- Locks the sliding lever of a limit switch to its hub at the chosen reach.
- Datum: the clamp screw's axis, at the lever's top face. Forward is toward the roller.
- Lever: 16.2 mm wide, with a 5.4 mm slot along its middle. V-grooves 0.23 deep cross it every 1 mm, from 26.9 to 79.9 mm behind the roller's axis.
- Roller: 18 mm across, 0.7 mm above the lever. Its axis can be set from 15.8 mm ahead of the screw; positive locking is needed up to 61.8 mm.
- Hub: a cheek on each side of the lever, 16.7 mm apart. The cheeks take the lever's torque.
- Screw: M4, 0.7 pitch, with a lock washer 7 mm across. Half a turn should free the lever.
- A hand may push the roller with 50 N.
- Oil mist and coolant.
- Yearly need: 200,000.

Friction alone could let the lever creep, so the plate has to engage the grooves. It is stamped from 1.2 mm DC01 steel and nickel-plated against the coolant.

Two claws, each 5.3 mm wide, straddle the lever's slot. They are bent down by 50°, so their lower corners dip 0.21 mm into the 0.23 mm grooves and the plate still lies flat on the lever. Half a turn of the screw frees 0.35 mm, enough to lift them out against the lock washer's spring.

The claws bite 13.1 mm behind the screw. Measured from the roller, that is 28.9 mm at the shortest setting and 74.9 mm at 61.8, both within the grooved length.

The front edge lies 6.3 mm ahead of the screw. The roller comes as near as 15.8 - 9 = 6.8 mm, so 0.5 mm is left. At 16 mm wide, the plate fits between the cheeks, which keep it from turning with the screw. A 7.5 mm eye lies behind the 4.5 mm screw hole.

The model, in build123d:

```python
"""Clamp plate. Its underside is z = 0; +y is forward, and the clamp screw's axis is at y = CLAMP_Y. Two claws dip into the serrations."""

from math import radians, sin
from build123d import *

CLAMP_Y = 8.2
SLOT_W = 5.4
PLATE_W, PLATE_T, PLATE_FRONT, PLATE_HOLE, PLATE_R, EYE_D, EYE_Y = 16, 1.2, 14.5, 4.5, 1.5, 7.5, 0.6
CLAW_Y, CLAW_BEND, CLAW_ANGLE = -4.9, 0.6, 50
CLAW_ROOT = CLAW_Y + CLAW_BEND * sin(radians(CLAW_ANGLE))


def across(y, z=0):
    """The upright plane at y; it faces backward, away from the roller."""
    return Plane(origin=(0, y, z), x_dir=(1, 0, 0), z_dir=(0, -1, 0))


with BuildPart() as plate:
    with BuildSketch() as plan:
        with Locations((0, CLAW_ROOT)):
            Rectangle(PLATE_W, PLATE_FRONT - CLAW_ROOT, align=(Align.CENTER, Align.MIN))
        fillet(plan.vertices().group_by(Axis.Y)[-1], PLATE_R)
        with Locations((0, EYE_Y)):
            Circle(EYE_D / 2, mode=Mode.SUBTRACT)
        with Locations((0, CLAMP_Y)):
            Circle(PLATE_HOLE / 2, mode=Mode.SUBTRACT)
    extrude(amount=PLATE_T)
    with BuildSketch(across(CLAW_ROOT, PLATE_T / 2)):
        Rectangle(PLATE_W, PLATE_T)
        Rectangle(SLOT_W, PLATE_T, mode=Mode.SUBTRACT)
    revolve(axis=Axis((0, CLAW_ROOT, -CLAW_BEND), (1, 0, 0)), revolution_arc=CLAW_ANGLE)

result = plate.part
```
